- Provides both non-return valves, inlet and outlet, of a small diaphragm air pump.
- Datum: centre of the recess it lies in; x and y in its plane, in mm.
- Recess: 16.5 × 12.5, 0.8 deep, corner radii 3.25 at the −y side and 1.25 at the +y side.
- Ports, 1.2 across: inlet in the plate above at (−3.5, 2.5); outlet in the plate below at (3.5, 2.5).
- Facing each port, on the sheet's other side, is a round-ended pocket for the valve to open into: 4.4 wide, y −4.7 to 4.7, at least 0.9 deep.
- The upper plate has a bead round each pocket outline, 0.18 high and 0.6 wide, which must seal on the sheet.
- Each valve opens 67 times a second, 4 hours a day, and holds up to 0.3 bar when shut.
- Fitted by hand; must not go in turned round.
- Room air, 10 to 40 °C. Yearly need: 20,000.

At 67 openings a second the valves need to be light and free of hinges, so each is a flap formed in one silicone sheet, 16 × 12 × 0.8 mm.

A U-shaped slit, 0.8 mm wide, leaves a flap 2.8 mm wide and 6.4 mm long. It covers its 1.2 mm port with (2.8 − 1.2)/2 = 0.8 mm of lap at each side. The root is 5 mm from the port's centre, so the flap bends easily. Its own spring and the back pressure shut it.

Thickness decides the seal. The beads sink 0.18 mm into 0.8 mm, a squeeze of 22.5%. With a tolerance of ±0.07 mm this stays between 15 and 29%.

The sheet is compression moulded, as the slits are too narrow to cut cleanly with a steel-rule die. The mould parts half way up the edge, which keeps flash off both seating faces. Corner radii of 3 mm on one side and 1 mm on the other match the recess, so the sheet cannot lie in it turned round.

The model, in build123d:

```python
"""Flap sheet. The origin lies on the recess's centre line, 19.2 mm below its floor; z points up."""

from build123d import *

FLAP_Z = 19.2
JOINT_Z = 20
TOP_Z = 23
INLET, OUTLET, SHEET, SHEET_T = (-3.5, 2.5), (3.5, 2.5), (16, 12, 3, 1), JOINT_Z - FLAP_Z  # unlike corners key the sheet
FLAP_W = 2.8
FLAP_ROOM = 4.4
FLAP_ROOT = -2.5


def block(x0, x1, y0, y1, z0, z1):
    return Solid.make_box(x1 - x0, y1 - y0, z1 - z0, Plane((x0, y0, z0)))


def flap_room(port, z0, z1, wide=FLAP_ROOM):
    with BuildPart() as room:
        with BuildSketch(Plane.XY.offset(z0)):
            SlotCenterPoint((port[0], 0), port, wide)
        extrude(amount=z1 - z0)
    return room.part


def flap_blank(gap):
    long, wide, large, small = SHEET
    with BuildPart() as blank:
        with BuildSketch(Plane.XY.offset(FLAP_Z)) as plan:
            Rectangle(long + 2 * gap, wide + 2 * gap)
            fillet(plan.vertices().group_by(Axis.Y)[0], large + gap)
            fillet(plan.vertices().group_by(Axis.Y)[-1], small + gap)
        extrude(amount=SHEET_T)
    return blank.part


with BuildPart() as sheet:
    add(flap_blank(0))
    for port in (INLET, OUTLET):  # a U-shaped slit frees each flap
        add((flap_room(port, 0, TOP_Z) - flap_room(port, 0, TOP_Z, FLAP_W)) & block(-9, 9, FLAP_ROOT, 9, 0, TOP_Z), mode=Mode.SUBTRACT)

result = sheet.part
```
